Under a drone's floor plate run two 12 mm tubes that carry the battery and a sensor. Each tube hangs from two of these parts.

- The tube's axis lies 25.5 mm below the plate.
- The tube sits in a bought rubber grommet, which fits a 16 mm hole in a wall 10 mm thick and has 18 mm lips on both sides.
- Two M3 x 8 screws come down through the 2.5 mm plate, 5 mm to either side of the tube's axis.
- Battery, sensor and tray weigh about 7 kg, shared by four: 17 N each at rest, several times that on a hard landing.
- The battery slides past in use; its flank is 15 mm from the tube's axis.
- Outdoor use. 480 a year.

The part is a ring on a short foot, one profile of constant thickness, so it is milled from 6061 plate and only the two threads need a second clamping.

The grommet sets the 16 mm bore and the 10 mm thickness. An outside of 22 mm leaves 3 mm of metal all round, backs the grommet's lips fully, and passes the battery with 4 mm to spare.

The foot is 18 mm wide, which puts 2.5 mm of wall outside each M3 hole. The screws reach 5.5 mm into threads 7 mm deep, so they never bottom. Side by side across the tube, they keep the hanger from rocking when the load swings sideways. A radius of 4.5 mm blends foot and ring where that rocking would bend them.

The part in FreeCAD (millimetres):

```python
"""Rail hanger. The origin lies on the tube's axis, z runs up, and the plate's underside is at z = 25.5; DECK_Z and RAIL_Z are heights of plate and axis above the ground."""

import math

import FreeCAD as App
import Part
from FreeCAD import Vector

DECK_Z = 407.5
PITCH = {3: 0.5, 4: 0.7}
RAIL_Z = 382
HANGER_D = 22
HANGER_T = 10
RING_D = 16
FOOT_W = 18
STEM_TAP = 7
STEM_SCREW = 5


def bore(at, along, d, depth):
    """A round hole."""
    return Part.makeCylinder(d / 2, depth, at, along)


def tapped(at, along, d, depth):
    """A blind thread with its deeper core hole."""
    core = bore(at, along, d - PITCH[d], depth + 3 * PITCH[d])
    return bore(at, along, d, depth).fuse(core)


def hanger_profile():
    radius = HANGER_D / 2
    fillet = 4.5
    top = DECK_Z - RAIL_Z

    # Centre of the fillet between the ring and the side of the foot
    cx = FOOT_W / 2 + fillet
    cz = math.sqrt((radius + fillet) ** 2 - cx ** 2)
    half = math.atan2(cz, cx) / 2
    k = radius / (radius + fillet)

    def point(x, z):
        return Vector(x, -HANGER_T / 2, z)

    def side(s):
        """Corner, fillet start, fillet middle and fillet end on side s."""
        return (
            point(s * FOOT_W / 2, top),
            point(s * FOOT_W / 2, cz),
            point(s * (cx - fillet * math.cos(half)), cz - fillet * math.sin(half)),
            point(s * cx * k, cz * k),
        )

    r1, r2, r3, r4 = side(1)
    l1, l2, l3, l4 = side(-1)
    edges = [
        Part.LineSegment(r1, r2).toShape(),
        Part.Arc(r2, r3, r4).toShape(),
        Part.Arc(r4, point(0, -radius), l4).toShape(),
        Part.Arc(l4, l3, l2).toShape(),
        Part.LineSegment(l2, l1).toShape(),
        Part.LineSegment(l1, r1).toShape(),
    ]
    return Part.Face(Part.Wire(edges))


hanger = hanger_profile().extrude(Vector(0, HANGER_T, 0))
hanger = hanger.cut(bore(Vector(0, -HANGER_T / 2, 0), Vector(0, 1, 0), RING_D, HANGER_T))
for c in (1, -1):
    hanger = hanger.cut(tapped(Vector(c * STEM_SCREW, 0, DECK_Z - RAIL_Z), Vector(0, 0, -1), 3, STEM_TAP))

result = hanger
Part.show(result)
```
